- Brings 144 A from the outer end of a foil winding up to a customer's cable at the front of a transformer.
- Datum: the coil's axis and lower end; front is negative y.
- Foil: aluminium, its outer face at y = -146, reaching from z = 14.5 to 319.5. This part is welded to it.
- More winding follows outside, to y = -195. The coil's top is at z = 334.
- Between the foil and that winding is a 12 mm air duct, y = -146 to -158, where the bar can climb. Cast resin holds the bar there, front and back, from z = 322 to 334.
- Cable pad: upright, 30 mm wide, 11 mm hole 20 mm from the end, reachable from the front.
- Behind the pad runs a neutral bar, z = 369 to 399, with bolt heads out to y = -166.
- Room: forward to y = -235, up to z = 450.
- A fitter may push down on the pad with 150 N.
- 1,800 a year.

The bar has to climb inside the coil, step forward over the outer winding and stand up again. One strip with two bends does it.

It starts at z = 12, just below the foil's edge, so the weld can start right at that edge. The weld stops at z = 300, short of the foil's upper edge. Above the coil it cranks forward by 63 mm, to a pad centred on y = -211. That is 42 mm in front of the neutral's bolt heads, which leaves room for the lug's own nut. The pad ends at z = 414.

The section is 30 x 4.76 mm, the pad's width all the way: 144 / 143 = 1 A/mm². Pushing down on the pad bends the upright leg: 150 × 63 / 113 = 83 MPa. Soft aluminium would give way, so I take 6101-T6, which yields near 170 MPa and still conducts well. This temper cracks in tight bends, hence the 15 mm inside radius. Welding softens it to some 60 MPa, up to about 30 mm from the bead, and that would not bear the 83 MPa. So the weld stops 34 mm below the top of the resin: the push bends the bar most where it leaves the resin, and there it is still hard. It is laser-cut and bent, and tinned only at the pad, clear of the weld.

CAD program (FreeCAD, mm):

```python
"""Line terminal."""

import math

import FreeCAD as App
import Part
from FreeCAD import Vector

PLATE = 4.76
BAR_BEND = 15                               # inside radius that the hard bar alloy bears
LINER = 1
M10_HOLE = 11
FOOT_H = 57
LIMB = 86
STACK = 186
WINDOW_H = 358
CORE_H = WINDOW_H + 2 * LIMB
CORE_Z = FOOT_H + LINER
MID_Z = CORE_Z + CORE_H / 2
PAD_T = 4
WEDGE_T = 3
CLAMP_IN = STACK / 2 + PAD_T
COIL_H = 334
MARGIN = 12                                 # from the conductor to the coil's end
COIL_Z = MID_Z - COIL_H / 2
BORE_Y = CLAMP_IN + WEDGE_T
FORMER_END = 8
FORMER_Y = BORE_Y + FORMER_END
SECONDARY_T = 26
DUCT = 12                                   # the builds of the windings place the ducts and the bars
SECONDARY_Y = FORMER_Y + SECONDARY_T + DUCT
BAR_W, BAR_HOLE_AT = 30, 20
LINE_Y, LINE_KNEE_Z, LINE_HEEL_Z, LINE_TOP_Z = 211, 492, 513, 570
HALF = PLATE / 2
LINE_PATH = [(-SECONDARY_Y - HALF, MARGIN), (-SECONDARY_Y - HALF, LINE_KNEE_Z - COIL_Z), (-LINE_Y, LINE_HEEL_Z - COIL_Z), (-LINE_Y, LINE_TOP_Z - COIL_Z)]
LINE_HOLES = [(2, 0, BAR_HOLE_AT, M10_HOLE)]

X_AXIS = Vector(1, 0, 0)


def direction(start, end):
    return (end - start).normalize()


def bent_side(points):
    """Straight legs joined by arcs, each arc given by its start, middle and end."""
    edges = [Part.LineSegment(points[0], points[1]).toShape()]
    for i in range(1, len(points) - 1, 3):
        edges.append(Part.Arc(*points[i:i + 3]).toShape())
        edges.append(Part.LineSegment(points[i + 2], points[i + 3]).toShape())
    return edges


path = LINE_PATH
width = BAR_W
thickness = PLATE
radius = BAR_BEND
holes = LINE_HOLES

# centreline points of the strip, each with the direction of the path there
corners = [Vector(-width / 2, y, z) for y, z in path]
mid_radius = radius + thickness / 2
stations = [(corners[0], direction(corners[0], corners[1]))]
for before, corner, after in zip(corners, corners[1:], corners[2:]):
    a = direction(before, corner)
    b = direction(corner, after)
    half_turn = a.getAngle(b) / 2
    setback = mid_radius * math.tan(half_turn)
    rise = mid_radius / math.cos(half_turn) - mid_radius
    stations += [
        (corner - a * setback, a),
        (corner + (b - a).normalize() * rise, (a + b).normalize()),
        (corner + b * setback, b),
    ]
stations.append((corners[-1], direction(corners[-2], corners[-1])))

left = [p + X_AXIS.cross(d) * (thickness / 2) for p, d in stations]
right = [p - X_AXIS.cross(d) * (thickness / 2) for p, d in reversed(stations)]
outline = bent_side(left)
outline.append(Part.LineSegment(left[-1], right[0]).toShape())
outline += bent_side(right)
outline.append(Part.LineSegment(right[-1], left[0]).toShape())
strip = Part.Face(Part.Wire(outline)).extrude(Vector(width, 0, 0))

for leg, x, distance, size in holes:
    ends = [Vector(x, y, z) for y, z in path[leg:leg + 2]]
    near, far = reversed(ends) if leg else ends
    along = direction(near, far)
    axis = along.cross(X_AXIS)
    base = near + along * distance - axis * thickness
    strip = strip.cut(Part.makeCylinder(size / 2, 2 * thickness, base, axis))

result = strip
Part.show(result)
```
